- Stiffens the bent plate that joins a rover's rear arm to its steering gear. There is one along each side of the plate, so four a rover and eight a year.
- The plate is 8 mm aluminium 5052 and slopes at 40°. Distances run up its slope from its lower edge.
- The steering housing stands on the plate up to 31 mm, and its back rises vertically there.
- The plate's sides run straight from 34 to 122 mm, where the plate bends upward to meet the arm.
- The arm's flat underside, 38 mm wide, lies level above the upper end, about 9 mm higher than the start of the bend.
- Load: the wheel's 122 N, 136 mm outboard of the arm's inner face, with 73 N sideways at the ground. Together they bend the plate with about 36 Nm.

The room is a wedge between the sloping plate and the level arm, and the rib stands in it. It is 82.6 mm long on the plate. It is 6 mm high at the lower end, where the housing's back leaves little space, and rises to 22.5 mm near the arm's outer edge. From there its edge runs level, about 10 mm below the arm, down to 2.5 mm just short of the bend. Beside the bend, where the rib runs out, the 8 mm plate carries the moment almost by itself.

It is laser-cut from 3 mm sheet of the plate's own alloy, 5052, which welds well. The two sides of the plate differ in length by less than 1 mm, and the rib stops 3 to 4 mm short at each end, so one shape fits both. Two corners are rounded to 2 mm.

The part in FreeCAD (millimetres):

```python
"""Rear foot rib. X starts 34 mm up the plate's slope and runs along its side; Y rises square from the plate."""

import FreeCAD as App
import Part
from FreeCAD import Vector
from math import cos, hypot, radians, sin, tan

FRONT_X, REAR_X = 447, -435
REAR_ARM_W = 38
FRONT_ARM_W = 45
FOOT_REACH = 136
FOOT_SLOPE = 40
FOOT_TOE = 38
FOOT_BEND = 12
FOOT_RIB_T = 3
FOOT_SEAT = 34
FOOT_HALF = 24
FOOT_TOP = {"Front": (326 - FRONT_X, 416 - FRONT_X), "Rear": (-450 - REAR_X, -396 - REAR_X)}


def polar(radius, angle):
    return radius * cos(radians(angle)), radius * sin(radians(angle))


FOOT_L = (FOOT_REACH - FOOT_TOE) / cos(radians(FOOT_SLOPE)) - FOOT_BEND * tan(radians(45 - FOOT_SLOPE / 2))


end = "Rear"

run = FOOT_L - FOOT_SEAT
length = hypot(run, FOOT_TOP[end][1] - FOOT_HALF)
back, rise = polar((FRONT_ARM_W if end == "Front" else REAR_ARM_W) - 3, FOOT_SLOPE)
points = [(3, 0), (length - 4, 0), (length - 4, 2.5), (length - 2 - back * length / run, rise), (3, 6)]
outline = Part.makePolygon([Vector(x, y, 0) for x, y in points + points[:1]])
part = Part.Face(outline).extrude(Vector(0, 0, FOOT_RIB_T))

# Round the two upper corners
corners = [e for e in part.Edges
           if abs(e.CenterOfMass.z - FOOT_RIB_T / 2) < 1e-6 and e.CenterOfMass.y > 5]
part = part.makeFillet(2, corners)

result = part
Part.show(result)
```
